- Last wheel in the gear train of a small solar toy. It turns the drive shaft at 20 rpm.
- Datum: the face of the shaft's 4.4 mm collar, against which the wheel stands. It is fitted at the factory. The shaft is a steel hexagon, 2.5 mm across flats.
- Driven by a 9-tooth pinion, module 0.5, 20°, profile shift +0.45, on an axis 11.95 mm away. Its teeth run from 1.3 mm below the datum to 2.5 mm above. Ratio needed: 39:9.
- A bearing face lies 3.2 mm above the datum round the shaft. Beside the pinion, a fixed boss starts at 2.7 mm.
- Load: 35 mN·m with the motor stalled, 0.1 N·m when a child forces the mechanism back.
- Runs dry. 100,000 a year.

The ratio asks for 39 teeth, and a shift of −0.45 balances the pinion's, so the centre distance stays near standard. I mould it in acetal, which runs dry against its mate.

The wheel is 2 mm thick and lies wholly within the pinion's length. At 0.1 N·m the tooth force is 100 / 9.75 = 10 N. Over 2 mm, with a form factor of 0.3, that is about 34 MPa, against some 60 for acetal.

Two millimetres is a short seat on a shaft, so a 5.6 mm boss carries the hexagon on to 3.0 mm, still 0.2 mm short of the bearing face. The socket is 2.48 mm across flats, and the flats take the torque. Ribs on three of them stand 0.09 mm into the steel and crush, which holds the wheel up to the collar whatever the moulding's scatter. A flared mouth on the collar side starts the shaft straight.

The model, in FreeCAD:

```python
"""Output gear."""

import FreeCAD as App
import Part
from FreeCAD import Vector
from math import acos, cos, degrees, pi, radians, sin, tan

PLAY = 0.2
CRUSH, SNUG = 0.16, 0.02  # twice the height of the socket's ribs, and how much narrower than the shaft it is across flats
SHAFT = Vector(0, 0, 0)
MODULE = 0.5
WHEEL_TEETH = 39
SHIFT = 0.45
OUTPUT_Z, OUTPUT_T, JOURNAL, JOURNAL_Z = 9.1, 2.0, 5.6, 12.3
HEX = 2.5
HEX_RIBS = (30, 150, 270)


def polar(origin, radius, angle):
    return origin + Vector(radius * cos(radians(angle)), radius * sin(radians(angle)), 0)


def hexagon(across, z):
    corners = [polar(SHAFT, across / 2 / cos(radians(30)), k * 60) + Vector(0, 0, z) for k in range(6)]
    return Part.makePolygon(corners + corners[:1])


def gear(module, teeth, shift=0.0, addendum=1.0):
    """Involute teeth, 20 degrees, thinned by a tenth of the module; one tooth points along X."""
    pitch = module * teeth / 2
    base, tip, root = pitch * cos(radians(20)), pitch + module * (addendum + shift), pitch - module * (1.25 - shift)
    involute = lambda r: tan(acos(min(base / r, 1))) - acos(min(base / r, 1))
    half = lambda r: degrees((pi / 2 + 2 * shift * tan(radians(20)) - 0.1) / teeth + involute(pitch) - involute(r))
    foot = max(base, root + 0.25 * module)
    flank = (foot, (foot + tip) / 2, tip)
    step, toe = 360 / teeth, half(foot) + degrees(0.15 * module / root)
    edges = []
    for middle in [k * step for k in range(teeth)]:
        for way in (-1, 1):
            edges.append(Part.Arc(*[polar(SHAFT, r, middle + way * half(r)) for r in flank]).toShape())
            edges.append(Part.makeLine(polar(SHAFT, foot, middle + way * half(foot)), polar(SHAFT, root, middle + way * toe)))
        edges.append(Part.makeLine(polar(SHAFT, tip, middle - half(tip)), polar(SHAFT, tip, middle + half(tip))))
        edges.append(Part.makeLine(polar(SHAFT, root, middle + toe), polar(SHAFT, root, middle + step - toe)))
    return Part.Face(Part.Wire(Part.sortEdges(edges)[0]))


def wheel_teeth():
    return gear(MODULE, WHEEL_TEETH, -SHIFT)


def hexagon_mouth(z):
    across = HEX + 0.5
    return Part.makeLoft([hexagon(across, z), hexagon(across - 2 * 0.5 * tan(radians(40)), z + 0.5)], True, True)


def hexagon_socket(z0, z1):
    """A tight seat for the shaft; ribs on three of its flats crush"""
    across = HEX - SNUG
    seat = Part.Face(hexagon(across, z0)).extrude(Vector(0, 0, z1 - z0))
    for angle in HEX_RIBS:
        centre = polar(SHAFT, (across - CRUSH) / 2 + 0.3, angle) + Vector(0, 0, z0)
        seat = seat.cut(Part.makeCylinder(0.3, z1 - z0, centre))
    return seat


top = JOURNAL_Z - PLAY - OUTPUT_Z
part = Part.makeCylinder(JOURNAL / 2, top, SHAFT)
part = part.fuse(wheel_teeth().extrude(Vector(0, 0, OUTPUT_T))).removeSplitter()
part = part.cut(hexagon_socket(0, top))
part = part.cut(hexagon_mouth(0))

result = part.removeSplitter()
Part.show(result)
```
